This part sits on top of a leg and lets the upper housing of our hand shear be bolted on. We make 300 machines a year with four each, so 1,200.

Distances are from the machine's centre plane outward. The housing's base is a flat steel strip, 6 mm thick and 45 mm wide, which ends at 225 mm with corners of 20 mm radius. It has an 11 mm hole at 205 mm for one M10 bolt, put in from above. The leg is a 40 x 20 mm tube with 2 mm walls, already closed at its foot. It arrives from below centred at 176.6 mm, its 40 mm side across the strip, and leans 11° outward going down.

If the lever is hauled with 400 N, 720 mm above this joint, the bolt is pulled with 400 x 720 / 410 = 702 N. The fitter should need only one spanner.

One spanner means the thread must be in the pad itself. It is therefore a 12 mm plate of S235, laser-cut and tapped M10. A 20 mm bolt passes a 2 mm washer and the 6 mm strip, and the remaining 12 mm fill the thread. Bending would allow a thinner plate: 702 N at 18.2 mm from the leg gives only 12 N/mm². The thread is cut after welding, so heat can't distort it.

The pad is 65 mm long and 45 mm wide. Its outer end has the strip's 20 mm corners and finishes flush with it. Inside the leg it runs on 6.4 mm for the weld.

This weld would seal the tube, so a 12 mm hole over the tube's bore lets the hot air out. Once the housing is bolted on, the strip covers that hole. The pad is painted with the leg frame, its thread masked.

CAD program (build123d, mm):

```python
"""Leg pad. The origin is on the bolt's axis, in the top face, 205 from the machine's centre plane; y runs inward, toward that plane."""

from math import radians, tan
from build123d import *

CORNER_R = 4
VENT_D = 12
LEG_SPLAY = 11
LEG_Y = 280
FOOT_T = 6
PAD_T, PAD_IN = 12, 160
FRAME_BOLT = 10  # joins legs, housings and bed
SOLE_Z = 550
SOLE_W = 45
SOLE_Y = 225
SOLE_R = 20
SOLE_BOLT_Y = 205


def span(u0, u1, v0, v1):
    """The corners of a rectangle, anticlockwise."""
    (u0, u1), (v0, v1) = sorted((u0, u1)), sorted((v0, v1))
    return [(u0, v0), (u1, v0), (u1, v1), (u0, v1)]


LEG_RISE = SOLE_Z - PAD_T - FOOT_T

with BuildPart() as pad:
    with BuildSketch() as outline:
        Polygon(*span(-SOLE_W / 2, SOLE_W / 2, SOLE_BOLT_Y - SOLE_Y, SOLE_BOLT_Y - PAD_IN), align=None)
        fillet(outline.vertices().group_by(Axis.Y)[0], SOLE_R)
        fillet(outline.vertices().group_by(Axis.Y)[-1], CORNER_R)
        with Locations((0, SOLE_BOLT_Y - LEG_Y + LEG_RISE * tan(radians(LEG_SPLAY)))):
            Circle(VENT_D / 2, mode=Mode.SUBTRACT)
    extrude(amount=-PAD_T)
    Hole(FRAME_BOLT / 2)

result = pad.part
```
